- Purpose: ties together the upper ends of the two blade pivots on a folding propeller, so that the pivot screws are held at both ends.
- Datum: rotor axis, at the upper end faces of the pivots' steel sleeves.
- The sleeves are 8 mm across and stand at x = ±40 mm. An M5 button-head screw passes down each into the hub below.
- Blade roots, 24 mm across, turn round the sleeves underneath, on washers and a spring that this part holds down.
- Walls that stop the blades' swing end 0.2 mm below the datum plane.
- Load: each blade pulls outward with an estimated 1.5 kN at 3,828 rpm, half of it here.
- Spray and rain.
- 8,000 a year.

Half of 1.5 kN, or 750 N, runs straight from one pivot to the other, so a flat link is enough. It is cut by laser from 3 mm 6061, then tumbled and anodised.

The ends are 24 mm round, like the blade roots, and cover the washers and springs. Their 5.3 mm holes centre on the M5 screws. Between them the link narrows to a 16 mm waist, with a 21 mm disc in the middle.

Two slots of 16 x 6 mm save about 1.4 g at the top of the rotor. They leave 10 mm of width, and 750 N over 10 x 3 mm is 25 MPa, about a tenth of the alloy's yield. There is also a 5 mm hole in the centre. The underside is plain, so it seats on both sleeves and clears the stop walls by their 0.2 mm.

The part in CadQuery (millimetres):

```python
"""Hub top."""

import cadquery as cq

PIVOT_X = 40
HUB_END_R = 12
HUB_TOP_T = 3

PIVOTS = ((-PIVOT_X, 0), (PIVOT_X, 0))


def hub_blank(middle, waist, thickness):
    body = (
        cq.Workplane("XY")
        .rect(2 * PIVOT_X, waist)
        .extrude(thickness)
        .union(cq.Workplane("XY").circle(middle / 2).extrude(thickness))
        .union(cq.Workplane("XY").pushPoints(PIVOTS).circle(HUB_END_R).extrude(thickness))
    )
    return (
        body.edges("|Z")
        .filter(lambda e: abs(abs(e.Center().y) - waist / 2) < 0.01)
        .fillet(6)
    )


top = (
    hub_blank(21, 16, HUB_TOP_T)
    .faces(">Z")
    .workplane(origin=(0, 0, HUB_TOP_T))
    .pushPoints([(-15, 0), (15, 0)])
    .slot2D(16, 6)
    .cutThruAll()
    .faces(">Z")
    .workplane(origin=(0, 0, HUB_TOP_T))
    .hole(5)
    .faces(">Z")
    .workplane(origin=(0, 0, HUB_TOP_T))
    .pushPoints(PIVOTS)
    .hole(5.3)
)

result = top
```
